Two 7 kg batteries stand side by side in a slope mower's electrics box and must not jump out when it tilts to 45 degrees and hits bumps; count on three times their weight upward. Each is 181 mm wide and 77 mm deep, and they stand 2 mm off a flat steel wall with their terminals' centres 64.5 mm from it. A steel frame 30 mm high, lined with foam, holds their feet on the other three sides. The wall has two M6 nuts, 181 mm apart and 20 mm above the battery tops, centred on the pair. A foam strip, 25 mm wide and 6 mm thick, goes between part and batteries and should be squeezed by about 2 mm. We make 300 machines a year.

The nuts are in the wall and the load comes from below, so the part is an angle: one leg on the wall, one over the batteries. I laser-cut and fold it from 2 mm S235.

It is 350 mm long and covers nearly the full width of both batteries, so with the frame round their feet neither can tip out. The lower leg reaches 35 mm from the wall. That carries the whole foam strip and stops well short of the live terminals.

The upright leg is 27 mm high. Its two holes are slots with 4 mm of vertical travel, so the clamp can be pressed down until the foam gives 2 mm and then tightened, whatever the batteries' exact height.

Three times 14 kg is 412 N. The batteries' middle is 40.5 mm from the wall, beyond the leg, so a bump can bring the whole load on the leg's free edge. Acting 35 mm from the wall it bends the leg with 14.4 N m, about 62 MPa over the full length. If only 50 mm of leg at each bolt took it, less the hole, it would be about 250 MPa, 6% above the steel's 235. So the part as drawn, in 2 mm, is too weak: it must be made from 3 mm sheet, which brings this down to about 110 MPa.

The model, in FreeCAD:

```python
"""Battery clamp. Its heel is the origin."""

import math

import FreeCAD as App
import Part
from FreeCAD import Vector

THIN = 2
CLEAR = {4: 4.5, 6: 6.6, 8: 9, 10: 11, 12: 13.5, 16: 17.5}
FLOOR_Z = 296
BATTERY = (181, 77, 167)
BATTERY_X = 90.5
BATTERY_TOP = FLOOR_Z + BATTERY[2]
CLAMP_HALF, CLAMP_LEGS, CLAMP_BOLT_Z, CLAMP_SLIDE, FOAM, FOAM_SQUEEZE = 175, (35, 27), 483, 4, (25, 6), 2
CLAMP_Z = BATTERY_TOP + FOAM[1] - FOAM_SQUEEZE
CLAMP_BOLTS = [(s * BATTERY_X, CLAMP_BOLT_Z) for s in (1, -1)]


def folded(legs, t, x, r=None):
    """Section of a folded sheet: its outer faces run along the y and z axes."""
    r = r or t
    width, height = legs
    c = r + t
    outer = c - c * math.sqrt(0.5)
    inner = c - r * math.sqrt(0.5)
    edges = [
        Part.LineSegment(Vector(x, 0, height), Vector(x, 0, c)),
        Part.Arc(Vector(x, 0, c), Vector(x, outer, outer), Vector(x, c, 0)),
        Part.LineSegment(Vector(x, c, 0), Vector(x, width, 0)),
        Part.LineSegment(Vector(x, width, 0), Vector(x, width, t)),
        Part.LineSegment(Vector(x, width, t), Vector(x, c, t)),
        Part.Arc(Vector(x, c, t), Vector(x, inner, inner), Vector(x, t, c)),
        Part.LineSegment(Vector(x, t, c), Vector(x, t, height)),
        Part.LineSegment(Vector(x, t, height), Vector(x, 0, height)),
    ]
    return Part.Face(Part.Wire([e.toShape() for e in edges]))


def slot(x, z, slide, width, depth):
    """Upright slot through a sheet that stands on the XZ plane."""
    r = width / 2
    low, high = z - slide / 2, z + slide / 2
    edges = [
        Part.LineSegment(Vector(x + r, 0, low), Vector(x + r, 0, high)),
        Part.Arc(Vector(x + r, 0, high), Vector(x, 0, high + r), Vector(x - r, 0, high)),
        Part.LineSegment(Vector(x - r, 0, high), Vector(x - r, 0, low)),
        Part.Arc(Vector(x - r, 0, low), Vector(x, 0, low - r), Vector(x + r, 0, low)),
    ]
    return Part.Face(Part.Wire([e.toShape() for e in edges])).extrude(Vector(0, depth, 0))


clamp = folded(CLAMP_LEGS, THIN, -CLAMP_HALF).extrude(Vector(2 * CLAMP_HALF, 0, 0))
for x, z in CLAMP_BOLTS:
    clamp = clamp.cut(slot(x, z - CLAMP_Z, CLAMP_SLIDE, CLEAR[6], THIN))

result = clamp
Part.show(result)
```
